- Drives the nut that raises and lowers a drone's landing leg, and holds the leg up without power.
- z runs along the axis toward the nut, from the face that rests on a 4 x 9 x 4 mm thrust bearing.
- Motor side: a 3 mm D-shaft, 2.5 over its flat, reaches from below to z = -4. Two screw heads, 2.9 mm across and 9 mm apart, stand on a plate at z = -10.5 and reach up to z = -8.9.
- Plain bush, 4 mm bore, ending at z = 10. Push toward the motor must be caught there, with little float.
- Nut: M4, 8 mm long, its middle moving from z = 19.2 to 39.5 in less than 10 s at 220 rpm.
- Pull up to 56 N from the leg's weight; torque 0.11 N m at peak.
- The nut is already in its housing when this part goes in. A key can then reach the far end through the housing's open nose. The motor's bay and the space just beyond the bush are open from one side.
- Dust and damp. 2,000 a year.

A standard M4 thread of 0.7 mm pitch covers the 20.3 mm in 29 turns, which takes 7.9 s at 220 rpm. Its lead angle is about 3.6 degrees, so friction holds the leg when the motor is off. The screw is turned from 303 stainless, which stands the damp and cuts cleanly.

Hub and screw are one piece, without a coupling. The 7 mm hub is bored 3.02 mm for the shaft, and an M2 grub screw bears on its flat. The hub's last 2 mm are necked to 5.4 mm, to turn between the two screw heads.

The hub's front face rests on the thrust bearing and takes the pull. A groove for a 3.2 mm clip lies just beyond the bush, with 0.15 mm of float, and takes the push. The shank is 3.97 mm, to run in the bush.

The thread starts at z = 13.8, two pitches before the nut's last place, and runs to the tip at 43.5. A 1.5 mm hexagon in the tip lets a key wind the screw into the waiting nut.

CAD program (CadQuery, mm):

```python
"""Lead screw. Along z from the face that bears on the bearing."""

import math
import cadquery as cq

NUT_D = 8
LOCK_X = 12.5
WALL_X = -19
WALL_T = 4
THRUST_H = 4
GUIDE_FLANGE_T = 2
END_FLOAT = 0.15
CLIP_GROOVE = 3.2
CLIP_T = 0.6
CLIP_GROOVE_W = 0.65
SCREW_D = 4
SHANK_D = 3.97
SCREW_TIP = LOCK_X + NUT_D / 2
SCREW_CHAMFER = 0.6
CENTRE_DEEP = 1.8
TIP_KEY, TIP_KEY_DEEP, TIP_HOLE_DEEP = 1.5, 2.2, 3.5  # a key from the open nose winds the screw into its nut
HUB_D, HUB_L, HUB_NECK_D, HUB_NECK_L, HUB_BORE, HUB_DEEP, HUB_GRUB = 7, 10, 5.4, 2, 3.02, 7.5, 4
HUB_X = WALL_X - WALL_T - THRUST_H
SCREW_L = SCREW_TIP - HUB_X
CLIP_AT = WALL_X + GUIDE_FLANGE_T + END_FLOAT - HUB_X

r, neck = SHANK_D / 2, HUB_NECK_D / 2
screw = (
    cq.Workplane("XZ")
    .polyline([
        (0, -HUB_L), (neck, -HUB_L), (neck, HUB_NECK_L - HUB_L), (HUB_D / 2, HUB_NECK_L - HUB_L), (HUB_D / 2, 0), (r, 0),
        (r, SCREW_L - SCREW_CHAMFER), (r - SCREW_CHAMFER, SCREW_L), (0, SCREW_L),
    ])
    .close()
    .revolve(360, (0, 0), (0, 1))
)

bore = cq.Workplane("XY", origin=(0, 0, -HUB_L)).circle(HUB_BORE / 2).extrude(HUB_DEEP)  # on the gearmotor's 3 mm D shaft
centre = (
    cq.Workplane("XZ")
    .polyline([(0, SCREW_L - CENTRE_DEEP), (CENTRE_DEEP * math.tan(math.radians(30)), SCREW_L), (0, SCREW_L)])
    .close()
    .revolve(360, (0, 0), (0, 1))
)
tip = cq.Workplane("XY", origin=(0, 0, SCREW_L))
tip_hole = tip.circle(TIP_KEY / 2).extrude(-TIP_HOLE_DEEP)
tip_key = tip.polygon(6, TIP_KEY / math.cos(math.radians(30))).extrude(-TIP_KEY_DEEP)
clip_groove = (
    cq.Workplane("XY", origin=(0, 0, CLIP_AT + CLIP_T))
    .circle(SCREW_D)
    .circle(CLIP_GROOVE / 2)
    .extrude(-CLIP_GROOVE_W)
)
grub = cq.Workplane("XZ", origin=(0, 0, HUB_GRUB - HUB_L)).circle(1).extrude(-HUB_D)  # M2

result = screw.cut(bore).cut(centre).cut(tip_hole).cut(tip_key).cut(clip_groove).cut(grub)
```
